A short rod carries the torch clamp of a welding carriage and lets it lean. Measure along the rod from the clamp's back face, positive away from the torch.

On the torch side the clamp has a reamed 12 mm bore, 17 mm deep, and a 3 mm cross hole at -8 mm. On the other side an insulating sleeve, also bored 12 mm, runs from 0 to 34 mm. A split holder grips the sleeve from 6 to 30 mm.

The torch's axis is at -37 mm and its weight is 30 N. When it is leaned by hand, up to 4 N m of friction passes through the rod. Rod and clamp must never work loose from each other, nor the sleeve from the rod.

The torch may be live. Nobody should be able to touch the rod from outside, and the sleeve's far end is open. Heat and spatter are close by. 300 a year.

Where the holder begins, the torch's weight bends the rod with 30 N × 43 mm = 1.3 N m, which is 8 MPa in a 12 mm section. Leaning it adds 12 MPa of shear. Strength is no problem, so the work lies in the fits and the length.

Stainless 303 turns well and does not rust next to the arc. The diameter is 12.04 mm, a press fit in both 12 mm bores, with a 0.6 mm chamfer at each end to start it.

In the clamp, a 3 mm cross hole 8 mm from the rod's end takes a pin, so leaning never depends on the press fit alone. Under the sleeve the surface is knurled to grip the softer material.

The rod is 44 mm long: 16 mm in the clamp and 28 mm in the sleeve. It supports the sleeve under nearly all of the holder's grip, yet ends only 6 mm inside the open end. That misses the need: the standard test finger, 12 mm thick with a tapered tip, enters the 12 mm bore and touches the rod. So the sleeve's designer is asked for a phenolic plug, 12 mm across and 5 mm long, glued in flush with the sleeve's open end once the rod is in; this closes the bore and leaves 1 mm between plug and rod. No rods are to be made before the plug is agreed, and no torch is to be connected before it is in. The model below is of the rod alone.

The part in build123d (millimetres):

```python
"""Torch rod. Pinned in the clamp, and knurled under the sleeve.

z = 0 is the rod's end in the clamp, and z points away from the torch; the clamp's back face is at z = 16.
The knurl, from there to the far end, is not modelled. The plug asked for in the sleeve begins 1 mm beyond that end.
"""

from build123d import *

RIGHT = Rot(0, 90, 0)
ON_BASE = (Align.CENTER, Align.CENTER, Align.MIN)
PRESS = 0.04
ROD_D = 12
ROD_L = 44


def turned(*points):
    """A body of revolution about z through (diameter, z) points."""
    with BuildPart() as body:
        with BuildSketch(Plane.XZ):
            with BuildLine():
                Polyline(*[(d / 2, z) for d, z in points], close=True)
            make_face()
        revolve(axis=Axis.Z)
    return body.part


def sink(places, *points):
    """Cuts a turned hole at each place; a place's z points out of the metal."""
    tool = turned((0, 0), *points)
    with Locations(*places):
        add(tool, mode=Mode.SUBTRACT)


def mouth(d, lead):
    return [(d + 2 * lead, 0), (d, -lead)] if lead else [(d, 0)]


def bored(places, d, depth, lead=0):
    sink(places, *mouth(d, lead), (d, -depth), (0, -depth))


with BuildPart() as rod:
    Cylinder((ROD_D + PRESS) / 2, ROD_L, align=ON_BASE)
    chamfer(rod.edges().filter_by(GeomType.CIRCLE), 0.6)
    bored([Pos(ROD_D, 0, 8) * RIGHT], 3, 2 * ROD_D)

result = rod.part
```
